A mower's deck slides up and down on two upright posts. This piece holds the left post's guide bush on the frame rail, left as seen from the front of the mower; 200 a year.

Measure from the post's axis and the seat under the bush's flange. The bush has a 58 mm flange that rests on the seat, four M5 screws on a 46 mm circle, and a 33 mm barrel that goes down through it. The rail's upright inner face is 45 mm outboard. It takes two M10 bolts, 7 and 59 mm behind the axis and 21 mm above the seat; the rail's top edge is 46 mm above the seat.

The lift pushes the post along the rail with about 800 N, or 6.3 kN if the deck jams. A 40 degree side slope adds 320 N across. It gets wet and dirty, and must unbolt for a change of bush.

The seat is level and the rail face upright, so an angle folded once from 6 mm S355MC joins them. It is laser cut, then bent with a 6 mm inside radius.

The big load runs along the rail, in the plane of the level leg. That leg is 114 mm long, so 6.3 kN at 45 mm, or 284 N m, bends it by only about 22 MPa. The length also takes in both rail bolts, which sit to the rear of the post.

The upright leg is the weak spot. In a jam it levers on its rear edge and pulls the front rail bolt with about 3.8 kN. The level leg pulls 16 mm below that bolt's nut, so 61 N m bends a strip some 48 mm wide by about 210 MPa, and S355MC yields at 355. In 5 mm S235 it would be about 300 MPa against a yield of 235, and a jam could leave the bracket bent. Plain S355 that thick could crack at a 6 mm bend; the MC grade is made for folding.

The level leg reaches 36 mm inboard of the axis, 7 mm past the bush's flange. Its 33.4 mm hole clears the barrel, and the M5 screws thread into the plate, so no nuts are needed below. The upright leg stops 3 mm under the rail's top edge and has 11 mm holes, which leave some room to line the bush up with its post.

The part in build123d (millimetres):

```python
"""Guide bracket left."""

import math
from build123d import *

TUBE = 50
RAIL_X, RAIL_Z = 370, 431  # centre line
RAIL_TOP = RAIL_Z + TUBE / 2
POST_X = 300
POST_Y = 15
BRACKET_T, BRACKET_Z, BRACKET_Y, BRACKET_BOLT_YS = 6, 410, (-22, 92), (22, 74)  # S355MC sheet: a jam would bend 5 mm S235
GUIDE_D = 33
GUIDE_PCD = 46
CLEAR = {3: 3.2, 4: 4.5, 5: 5.5, 6: 6.6, 8: 9, 10: 11, 12: 13, 16: 17}


def polar(r, degrees, about=(0, 0)):
    return (about[0] + r * math.cos(math.radians(degrees)), about[1] + r * math.sin(math.radians(degrees)))


def ring_of(d, count, start=45):
    return [polar(d / 2, start + 360 * k / count) for k in range(count)]


def outline(points):
    """A face through points (x, y), or (x, y, radius) where the corner is rounded."""
    marks = []
    for a, b, c in zip(points[-1:] + points[:-1], points, points[1:] + points[:1]):
        at = Vector(*b[:2])
        if len(b) < 3 or not b[2]:
            marks.append([at])
            continue
        u, v = (Vector(*a[:2]) - at).normalized(), (Vector(*c[:2]) - at).normalized()
        half = math.acos(u.dot(v)) / 2
        marks.append([at + u * (b[2] / math.tan(half)), at + (u + v).normalized() * (b[2] / math.sin(half) - b[2]), at + v * (b[2] / math.tan(half))])
    edges = [Edge.make_three_point_arc(*m) for m in marks if len(m) == 3]
    edges += [Edge.make_line(m[-1], n[0]) for m, n in zip(marks, marks[1:] + marks[:1]) if (m[-1] - n[0]).length > 1e-6]
    return upward(Face(Wire(edges)))


def upward(face):
    return face if face.normal_at().Z > 0 else -face


def folded(points, t, r):
    """The section of a sheet t thick that lies to the left of the line through points; r is the inside radius of its bends."""
    ways = [(Vector(*b) - Vector(*a)).normalized() for a, b in zip(points, points[1:])]
    right, left = [], []
    for p, u, v in zip(points, ways[:1] + ways, ways + ways[-1:]):
        turn, n = u.cross(v).Z, Vector(-u.Y - v.Y, u.X + v.X) * (t / (1 + u.dot(v)))
        radii = (0, 0) if abs(turn) < 1e-9 else (r + t, r) if turn > 0 else (r, r + t)
        right.append((*p, radii[0]))
        left.append((p[0] + n.X, p[1] + n.Y, radii[1]))
    return outline(right + left[::-1])


def facing(at, way, x_dir=None):
    """A place whose z axis points along way."""
    return Location(Plane(at, x_dir=x_dir or ((0, 1, 0) if abs(way[0]) > 0.999 else (1, 0, 0) if not way[0] else (0, 0, 1)), z_dir=way))


s = -1

reach, low = RAIL_X - TUBE / 2 - POST_X, -BRACKET_T
line = [(-36, low), (reach, low), (reach, RAIL_TOP - 3 - BRACKET_Z)]
with BuildPart() as bracket:
    with BuildSketch(Plane.XZ.offset(POST_Y - BRACKET_Y[0])):
        add(folded(line, BRACKET_T, BRACKET_T))
    extrude(amount=BRACKET_Y[0] - BRACKET_Y[1])
    Hole(GUIDE_D / 2 + 0.2, 10)
    with Locations(*ring_of(GUIDE_PCD, 4)):
        Hole(5 / 2, 10)
    with Locations(*[facing((reach, y - POST_Y, RAIL_Z - BRACKET_Z), (1, 0, 0)) for y in BRACKET_BOLT_YS]):
        Hole(CLEAR[10] / 2, 10)
    if s < 0:
        mirror(about=Plane.YZ, mode=Mode.REPLACE)

result = bracket.part
```
